- Middle ring of a joystick's two-axis pivot. It tilts in a fixed frame, and the stick tilts in it, 20 degrees each way.
- Datum: the crossing of both axes.
- Stick: a hub 14 across with flats 11.7 apart, on a 4 mm cross pin 24 long. Four thin wires pass beside it, up to 10 from the centre.
- Frame: cheeks 35.3 apart, with 4.03 holes on the other axis.
- A wave washer needs 0.65 on each side of hub and ring; its friction holds the stick where it is left.
- A plate lies 11 above the crossing.
- Worst push: 15 N at 113 above the crossing, with the stick against a stop 12 above it.
- 500 a year, two per station. No regular oiling.

At the stop, the lever turns 15 N into 15 x (113 − 12) / 12 = 126 N at the pivot. The cross pin turns directly in the ring, 4 mm across and with 5.5 mm of its length on each side, so the pressure is 126 / 44 = 2.9 MPa. Brass takes that dry against a steel pin, and I save two bushes.

The ring is milled as a plain frame, 34 x 25 and 8 thick, with bars 6 mm wide. Its outside leaves 0.65 at each cheek of the frame, and its 13 mm opening leaves the same at each flat of the hub. The opening's other side is 22 long: the hub needs 9 mm to either side at full tilt, and the wires pass in what remains.

Both pairs of holes are reamed in line. Those for the cross pin are 4.03, so it turns. The other pair is 4.00 and grips short pins that turn in the frame.

The part in CadQuery (millimetres):

```python
"""Gimbal yoke."""

import cadquery as cq

EASY = 0.03  # a reamed hole over a pin that turns or is bonded
YOKE_SIZE = (34, 25)
YOKE_ROOM = (22, 13)
YOKE_T = 8
TRUNNION_D = 4

room = cq.Workplane("XY").box(*YOKE_ROOM, YOKE_T).edges("|Z").fillet(2.1)

yoke = (
    cq.Workplane("XY")
    .box(*YOKE_SIZE, YOKE_T)
    .edges("|Z")
    .fillet(4)
    .cut(room)
    .cut(cq.Workplane("YZ").circle(TRUNNION_D / 2).extrude(YOKE_SIZE[0] / 2, both=True))
    .cut(cq.Workplane("XZ").circle((TRUNNION_D + EASY) / 2).extrude(YOKE_SIZE[1] / 2, both=True))
)

result = yoke
```
